This is the hollow sliding member of a suction cup holder: it carries the cup and leads vacuum through a 5 mm way. The datum is its cup-end face.
- Brass sleeve: bore 14 mm, mouth at 26 mm at rest, 35 mm long. Its last 2.5 mm is a hexagon hole, 10 mm across flats, that must stop rotation. The stroke is 20 mm, ending on the mouth.
- Spring round the stem: 11.7 ± 0.25 mm inside, seated at 30 mm.
- Cup end: G1/8 stud, 8 mm long, O-ring 8 x 1.2 on an 8.2 mm neck 1.85 mm wide.
- Port end, at 61 mm: M8 x 0.75 stud, 11 mm long, O-ring 6.5 x 1 on a 6.8 mm neck 1.85 mm wide.

Both studs are tightened to 7 N·m against a spanner on this part. A knock puts 186 N sideways on the stem, 59.75 mm from the datum. The slide is greased. Make 4,000 a year.

Head, bearing and stem are one piece, turned from 17 mm hexagon bar in free-cutting steel. The bar's own flats, left 6 mm high, take the spanner and stop the stroke. Nickel plating gives the running surface.

The rod is 13.92 mm before plating, for 0.08 mm of play. The 11.3 mm stem clears the coil even at its smallest. Six flats, 9.9 mm across, run for 23.5 mm: wall, stroke and 1 mm over. Where they begin, the knock gives 186 × 22.25/97 = about 43 MPa.

Each end is drilled and tapped from its own side. Counterbores of 10 and 8.3 mm squeeze the O-rings by 25 %. The smaller one leaves 0.8 mm of wall under the flats.

A groove 0.5 mm deep along the bearing carries grease and vents the spring's room. A 0.5 mm fillet eases the corner under the head.

The part in build123d (millimetres):

```python
"""Rod. Sockets G1/8 (ISO 228) for the connector and M8 x 0.75 for the cap. Origin: the face of the hexagon toward the cup; the groove lies on +y."""

from collections import namedtuple
from math import cos, radians, tan
from build123d import *

Thread = namedtuple("Thread", "name d pitch core_d angle")
g18 = Thread("G1/8", 9.73, 0.907, 8.8, 55)
m8 = Thread("M8 x 0.75", 8, 0.75, 7.3, 60)
g18_depth = 8
tap_overrun, drill_overrun = 2.5, 2  # the tap's lead goes past the full thread, and the drill past the tap
Stud = namedtuple("Stud", "thread length neck_d neck_width gland_d ring_bore ring_cord")
cap_stud = Stud(m8, length=11, neck_d=6.8, neck_width=1.85, gland_d=8.3, ring_bore=6.5, ring_cord=1)
rod_stud = Stud(g18, length=g18_depth, neck_d=8.2, neck_width=1.85, gland_d=10, ring_bore=8, ring_cord=1.2)  # length to ISO 1179
gland_overrun = 0.15  # a gland is so much deeper than the relief is wide
gland_lead = 30  # degrees: a gland's mouth leads the ring in
edge = 0.3  # edge break and lead-in
fine_edge = 0.2  # the same beside narrow seats
hex_bevel = 20  # cone that takes the corners off a hexagon's face
drill_point = 118
running_play = 0.08  # comes off the rod, before plating
guide_play = 0.1
end_wall = 2.5  # of the sleeve: it guides the stem and seats the spring
rod_entry = 4  # length of rod inside the sleeve at rest
flat_overrun = 1  # the stem's flats are so much longer than the stroke needs
root_round = 0.5  # between a rod and its head; the sleeve's mouth is chamfered as much
groove_round = 1.25  # the groove along a rod carries grease, and vents the spring's room
groove_start = 1.5  # from the rod's head to the centre of the groove's round end
sleeve_length = 35
rod_d, stroke, groove_depth = 14, 20, 0.5
stem_d, stem_flats, air_d = 11.3, 10, 5
stem_angle = 150  # from x to the stem's flat that lies parallel to the sleeve's flats
hex_flats, rod_hex_height = 17, 6
hex_corners = hex_flats / cos(radians(30))
rod_step = rod_hex_height + stroke + rod_entry
rod_length = rod_hex_height + stroke + sleeve_length
stem_flat_length = end_wall + stroke + flat_overrun


def half_section(points):
    """The face inside (radius, z) points, in the XZ plane."""
    with BuildSketch(Plane.XZ) as section:
        Polygon(*points, align=None)
    return section.sketch


def hexagon(flats, z=0):
    with BuildSketch(Plane.XY.offset(z)) as section:
        RegularPolygon(flats / 2, 6, major_radius=False)
    return section.sketch


def stem_cuts(flats, angle, z):
    """What six guide flats take off a stem, one of them at this angle from x."""
    with BuildSketch(Plane.XY.offset(z)) as section:
        Circle(flats)
        RegularPolygon((flats - guide_play) / 2, 6, major_radius=False, rotation=angle - 90, mode=Mode.SUBTRACT)
    return section.sketch


def bevel(flats, d, z=0, way=1):
    """Outline of the cone on a hexagon's face at z, out to the diameter d."""
    face = flats / 2 - fine_edge
    return [(face, z), (d / 2, z + way * (d / 2 - face) * tan(radians(hex_bevel)))]


def gland(joint, z=0, way=1):
    """Outline of the counterbore round a stud's O-ring, from its mouth at z to the female thread."""
    r, depth = joint.gland_d / 2, joint.neck_width + gland_overrun
    outline = [(r + fine_edge, 0), (r, fine_edge / tan(radians(gland_lead))), (r, depth), (joint.thread.d / 2, depth)]
    return [(radius, z + way * h) for radius, h in outline]


def tapped_end(size, depth, air, z=0, way=1):
    """Outline from the end of a thread that is tapped to depth from z, through its tap drill, to the air's bore."""
    core, drilled = size.core_d / 2, depth + drill_overrun
    outline = [(size.d / 2, depth), (core, depth), (core, drilled), (air / 2, drilled + (core - air / 2) / tan(radians(drill_point / 2)))]
    return [(radius, z + way * h) for radius, h in outline]


def socket(joint, air, z=0, way=1):
    """Outline of the blind hole for a stud, from its mouth at z to the air's bore."""
    return [*gland(joint, z, way), *tapped_end(joint.thread, joint.length + tap_overrun, air, z, way)]


def shank(d, stem, head, step, end):
    """Outline of a rod and its stem, from its head to the end on which the cap seats."""
    r = (d - running_play) / 2
    return [(r, head), (r, step - fine_edge), (r - fine_edge, step), (stem / 2, step), (stem / 2, end - edge), (stem / 2 - edge, end)]


def root_edge(rod, d, head):
    """The circle in which a rod of diameter d meets its head."""
    return rod.edges().filter_by(GeomType.CIRCLE).sort_by_distance((d / 2, 0, head))[0]


def grease_groove(d, depth, head, step):
    """Along a rod of diameter d, from its head through its step; on +y."""
    start = head + groove_start
    with BuildPart() as groove:
        with BuildSketch(Plane.XZ):
            with BuildLine():
                Polyline((groove_round, start), (groove_round, step + edge), (0, step + edge), (0, start - groove_round))
                RadiusArc((0, start - groove_round), (groove_round, start), -groove_round)
            make_face()
        revolve(axis=Axis.Z)
    return Pos(0, (d - running_play) / 2 - depth + groove_round, 0) * groove.part


past_corners = hex_corners + 2 * edge
with BuildPart() as part:
    extrude(hexagon(hex_flats), rod_length)
    revolve(half_section([
        *socket(rod_stud, air_d)[::-1],
        *bevel(hex_flats, past_corners), *bevel(hex_flats, past_corners, rod_hex_height, -1)[::-1],
        *shank(rod_d, stem_d, rod_hex_height, rod_step, rod_length),
        *socket(cap_stud, air_d, rod_length, -1)]), Axis.Z, mode=Mode.INTERSECT)
    fillet(root_edge(part, rod_d, rod_hex_height), root_round)
    extrude(stem_cuts(stem_flats, stem_angle, rod_length), -stem_flat_length, mode=Mode.SUBTRACT)
    add(grease_groove(rod_d, groove_depth, rod_hex_height, rod_step), mode=Mode.SUBTRACT)

result = part.part
```
